Each AAA cell in a toy's battery bay ends on one of these, 600,000 a year. Heights are from the outside of the case. The cell's axis is at 6.65 mm and its nub is 3.7 mm across; at the minus end a spring, 5.5 mm outside and 4.5 mm inside, is soldered on instead and pushes with 4.6 N. The part slides up behind moulded cheeks that leave a 0.45 mm gap to the end wall, beside a dividing rib whose face is 5.1 mm from the cell's axis. The bay's roof is at 12 mm and 0.9 mm thick, with a slot 3.7 x 1 mm above the axis. Beyond it a 1 mm wire is soldered on. The part must hold itself in the bay and take solder. The current stays below 0.1 A.

The same plate serves both ends of the circuit, so one tool covers plus and minus. It is stamped from 0.3 mm DC01 steel, which fits the 0.45 mm gap and bends easily. Nickel plating keeps the contact clean and takes solder.

The plate is 9.6 mm wide and clears the dividing rib by 0.3 mm. An embossed button, 3 mm across at its top and 0.5 mm high, meets the cell's nub. Its 4 mm foot also fits inside the spring and centres it for soldering.

A tag 3.4 mm wide passes through the roof's slot. Just above the roof it is bent over by 15°, which locks the plate without a fastener. A 1.8 mm eye in the tag takes the wire. Rounded corners help the plate slide in behind the cheeks.

CAD program (OpenSCAD, mm):

```openscad
/* End contact, drawn lying down: y is the height from the outside of the case, z runs from the bay's end wall toward the cell. */

$fn = 96;
eps = 0.01;

AAA_Z = 6.65;
STRIP_T = 0.3;
STRIP_W = 9.6;
STRIP_FOOT = 1.5;
STRIP_HEAD = 11.9;
BUTTON_D = 3;
BUTTON_H = 0.5;
BAY_ROOF = 12;
BAY_ROOF_T = 0.9;
TAG_W = 3.4;
TAG_L = 5.2;
TAG_HOLE = 1.8;
TAG_BEND = 15;
TAG_EYE = STRIP_HEAD + TAG_L - TAG_W / 2;
TAG_ROOT = BAY_ROOF + BAY_ROOF_T + 0.1;
CORNER_R = 0.6;

allowance = TAG_BEND * PI / 180 * 1.5 * STRIP_T;

module rounded(width, y0, y1) {
    offset(r = CORNER_R) offset(delta = -CORNER_R)
        translate([-width / 2, y0]) square([width, y1 - y0]);
}

// A drafted round button, its 45 degree flank carried on just below z.
module button(z) {
    translate([0, AAA_Z, z - eps])
        cylinder(h = BUTTON_H + eps, d1 = BUTTON_D + 2 * (BUTTON_H + eps), d2 = BUTTON_D);
}

// A plate across the cell's end; its embossed button meets the cell's nub or centres a spring.
module plate() {
    difference() {
        union() {
            linear_extrude(STRIP_T) rounded(STRIP_W, STRIP_FOOT, STRIP_HEAD);
            button(STRIP_T);
        }
        button(0);
    }
}

// A point of the tag's side view: r from the bend's axis, turned by a, then l straight on.
function bent(a, r, l = 0) =
    [TAG_ROOT + r * sin(a) + l * cos(a), -STRIP_T + r * cos(a) - l * sin(a)];

// Behind the bay's roof the tag is bent over, and holds the plate.
module tag() {
    steps = 8;
    length = STRIP_HEAD + TAG_L - TAG_ROOT - allowance + eps;
    foot = STRIP_HEAD - 1;
    difference() {
        rotate([90, 0, 90]) linear_extrude(TAG_W, center = true)
            polygon(concat(
                [[foot, 0], [foot, STRIP_T]],
                [for (i = [0:steps]) bent(TAG_BEND * i / steps, 2 * STRIP_T)],
                [bent(TAG_BEND, 2 * STRIP_T, length), bent(TAG_BEND, STRIP_T, length)],
                [for (i = [steps:-1:0]) bent(TAG_BEND * i / steps, STRIP_T)]
            ));

        // the solder eye and the rounded end
        translate([0, TAG_ROOT, -STRIP_T]) rotate([-TAG_BEND, 0, 0])
            translate([0, -TAG_ROOT - allowance, STRIP_T - 0.1])
                linear_extrude(STRIP_T + 0.2) {
                    translate([0, TAG_EYE]) circle(d = TAG_HOLE);
                    difference() {
                        translate([-TAG_W / 2 - 1, STRIP_HEAD + TAG_L - CORNER_R])
                            square([TAG_W + 2, CORNER_R + 1]);
                        rounded(TAG_W, STRIP_HEAD, STRIP_HEAD + TAG_L);
                    }
                }
    }
}

union() {
    plate();
    tag();
}
```
